Please design the lower half of the clamp that holds a rotor pod on its arm. The arm is a carbon tube, 38 mm outside. Datum: the tube's axis, at its outer end.

The upper half is given. It covers the last 30 mm of the tube, and its split face lies 0.75 mm above the tube's axis. Beyond the tube's end it steps down in front of your part. Two M4 x 14 screws come down through it, 15 mm from the tube's end and 26.3 mm to each side; their heads bear 7 mm above the axis.

At the frame's rated load the tube presses down on your part with up to 1 kN, mostly near the tube's end. The lower rotor's blades sweep 41 mm below the axis. Rain and vibration; 200 a year.

The cap has to squeeze a thin tube evenly and carry 1 kN on two screws. It is milled from 6061: outline, lugs and threads from one side, then the 38 mm seat with a ball mill.

Its flat faces stop 0.75 mm short of the tube's axis. With the upper half that leaves a 1.5 mm slit, so the screws grip the tube before metal meets metal. It is 29.5 mm long, which keeps 0.5 mm free of the step at the tube's end.

Under the tube the wall grows from 2.5 mm at the arm side to almost 6 mm at the tube's end, where the load is highest. It reaches 25 mm below the axis, clear of the blades.

The screws thread straight into lugs 6.25 mm thick, so no nuts hang over the rotor. The load's middle lies about 10 mm from the screws' line, towards the tube's end, so the cap tips on them and its arm side presses on the tube with up to 1 kN more. Each screw then takes up to 1 kN, or 114 MPa in an M4, besides its preload.

CAD program (CadQuery, mm):

```python
"""Clamp cap. It is fitted upside down, under the tube. The origin lies on the tube's axis, 42 beyond its outer end; the arm comes from -x."""

import cadquery as cq

HOUSING_H = 50
SADDLE_END, SADDLE_W, SADDLE_NOSE_H, SADDLE_SLOPE_X = -72, 44, 21.5, -42
RIB_Y, RIB_H, RIB_R, PINCH_X, PINCH_Y, SLIT, SOCKET_DEPTH, CAP_GAP = 31, 14, 4, -57, 26.3, 1.5, 30, 0.5
SOCKET_END = SADDLE_END + SOCKET_DEPTH
TUBE_D = 38

PINCH_SCREWS = [(PINCH_X, PINCH_Y), (PINCH_X, -PINCH_Y)]

half = HOUSING_H / 2
cap_end = SOCKET_END - CAP_GAP
slope = (half - SADDLE_NOSE_H) / (SADDLE_SLOPE_X - SADDLE_END)
cap_end_h = SADDLE_NOSE_H + slope * (cap_end - SADDLE_END)

# lugs of the pinch screws
lugs = (
    cq.Workplane("XY", origin=(SADDLE_END, 0, SLIT / 2))
    .box(cap_end - SADDLE_END, 2 * RIB_Y, RIB_H / 2 - SLIT / 2, centered=(False, True, False))
    .edges("|Z and <X")
    .fillet(RIB_R)
)

cap = (
    cq.Workplane("XZ")
    .polyline([(SADDLE_END, SLIT / 2), (cap_end, SLIT / 2), (cap_end, cap_end_h), (SADDLE_END, SADDLE_NOSE_H)])
    .close()
    .extrude(SADDLE_W / 2, both=True)
    .union(lugs)
    .copyWorkplane(cq.Workplane("YZ", origin=(SADDLE_END, 0, 0)))
    .circle(TUBE_D / 2)
    .cutBlind(SOCKET_DEPTH)
    .copyWorkplane(cq.Workplane("XY", origin=(0, 0, RIB_H / 2)))
    .pushPoints(PINCH_SCREWS)
    .hole(4, RIB_H / 2)
)

result = cap
```
